A walking robot hangs from one rope, and this part takes the rope's pull into the frame. A caught fall gives 4.4 kN, up to 15 degrees off plumb.

The part rests on two supports, 336 mm apart between centres, each 16 mm thick and 44 mm deep, with two M6 threads in its top, 15 mm deep and 24 mm apart along its depth, evenly about the middle. A 2 mm sheet flange, drilled to match, lies on each support; the flanges' tops are the datum. In the middle it takes a DIN 580 M16 eye, with a 27 mm shank and a 35 mm collar. A plastic hood covers the frame. The underside of its roof is 22 mm above the datum and its outside 24.5 mm. A slot of 78 × 44 mm in the roof lets the hood slide up over the eye while the robot hangs, and the eye's collar must seat above the roof. Keep it light. We build two a year.

Between the supports I have 22 mm under the roof, so the beam is 20 mm high, 44 wide and 362 long, milled from 7075 flat bar.

In the middle a plinth of 76 × 42 mm fills the hood's slot with 1 mm to spare all round. On it a 38 mm boss seats the eye's collar 33.5 mm above the datum. The thread goes right through and takes the whole 27 mm shank.

Two pockets, 92 × 30 mm and 16 deep, save weight. They leave a 4 mm floor and 7 mm sides, a section modulus of about 1,200 mm³. Where the pocket reaches full width, 70.5 mm from the middle, 4.4 kN gives 2,200 N × 97.5 mm = 215 N m, or about 179 MPa. 7075 yields near 500, which leaves room for the slanting pull.

Two M6 at each end share 2.2 kN. Their heads are sunk, to stay below the roof.

The model, in FreeCAD:

```python
"""Top beam. Spans the two supports; its plinth fills the hood's slot, and its boss seats the DIN 580 M16 eye."""

import FreeCAD as App
import Part
from FreeCAD import Vector

HIP_Z = 750
LEAD_IN = 0.5
GAP = 1  # between pieces that pass each other
DEEP_R = 10.5
FINE_R = 3.5
CLEAR = {3: 3.4, 4: 4.5, 5: 5.5, 6: 6.6}
COUNTERBORE = {3: 6.2, 4: 7.6, 5: 9.2, 6: 10.8}
PELVIS_TOP = 213
BULKHEAD_BOLTS = [(168, -85), (168, 100)]
HOOD_Z = 922
HOOD_H = 377
EYE_Z = 1308
EYE_BOSS = 38
EYE_WAY = (78, 44)  # the hood slides over the eye and up the sling, so the robot hangs while it is serviced
DECK_Z, DECK_T = HIP_Z + PELVIS_TOP, 2.5
DECK_TOP = DECK_Z + DECK_T
BULKHEAD_X = 181
BULKHEAD_H = 309
BEAM_W, BEAM_H, BEAM_SCREW_Y, BEAM_POCKET, BEAM_HEAD_SUNK = 44, 20, 12, (60, 152, 15, 16), 6.5


def four(x, y):
    return [(x, y), (-x, y), (-x, -y), (x, -y)]


def centred(z, size, height, radius, x=0):
    """A block centred on (x, 0) that stands on z, with its upright edges rounded."""
    block = Part.makeBox(size[0], size[1], height, Vector(x - size[0] / 2, -size[1] / 2, z))
    upright = [e for e in block.Edges if e.BoundBox.ZLength > height / 2]
    return block.makeFillet(radius, upright)


def slot(length, width, height):
    """A block with round ends that stands on z = 0."""
    r = width / 2
    x = length / 2 - r
    wire = Part.Wire([
        Part.LineSegment(Vector(-x, -r, 0), Vector(x, -r, 0)).toShape(),
        Part.Arc(Vector(x, -r, 0), Vector(x + r, 0, 0), Vector(x, r, 0)).toShape(),
        Part.LineSegment(Vector(x, r, 0), Vector(-x, r, 0)).toShape(),
        Part.Arc(Vector(-x, r, 0), Vector(-x - r, 0, 0), Vector(-x, -r, 0)).toShape(),
    ])
    return Part.Face(wire).extrude(Vector(0, 0, height))


def drill(z, spots, d, depth):
    return [Part.makeCylinder(d / 2, depth, Vector(x, y, z - depth)) for x, y in spots]


def counterbore(z, spots, size, sunk, depth):
    return drill(z, spots, CLEAR[size], depth) + drill(z, spots, COUNTERBORE[size], sunk)


seat, roof = (z - DECK_TOP - BULKHEAD_H for z in (EYE_Z, HOOD_Z + HOOD_H))
near, far, half, depth = BEAM_POCKET

beam = centred(0, (2 * BULKHEAD_X, BEAM_W), BEAM_H, FINE_R)
plinth = slot(*[size - 2 * GAP for size in EYE_WAY], roof)
boss = Part.makeCylinder(EYE_BOSS / 2, seat - BEAM_H, Vector(0, 0, BEAM_H))
boss = boss.makeChamfer(LEAD_IN, [e for e in boss.Edges if e.CenterOfMass.z > seat - 0.01])
beam = beam.multiFuse([plinth, boss]).removeSplitter()

for way in (1, -1):
    pocket = centred(BEAM_H - depth, (far - near, 2 * half), depth, DEEP_R, way * (near + far) / 2)
    beam = beam.cut(pocket)
for hole in drill(seat, [(0, 0)], 16, seat):
    beam = beam.cut(hole)
for hole in counterbore(BEAM_H, four(BULKHEAD_BOLTS[0][0], BEAM_SCREW_Y), 6, BEAM_HEAD_SUNK, BEAM_H):
    beam = beam.cut(hole)

result = beam.removeSplitter()
Part.show(result)
```
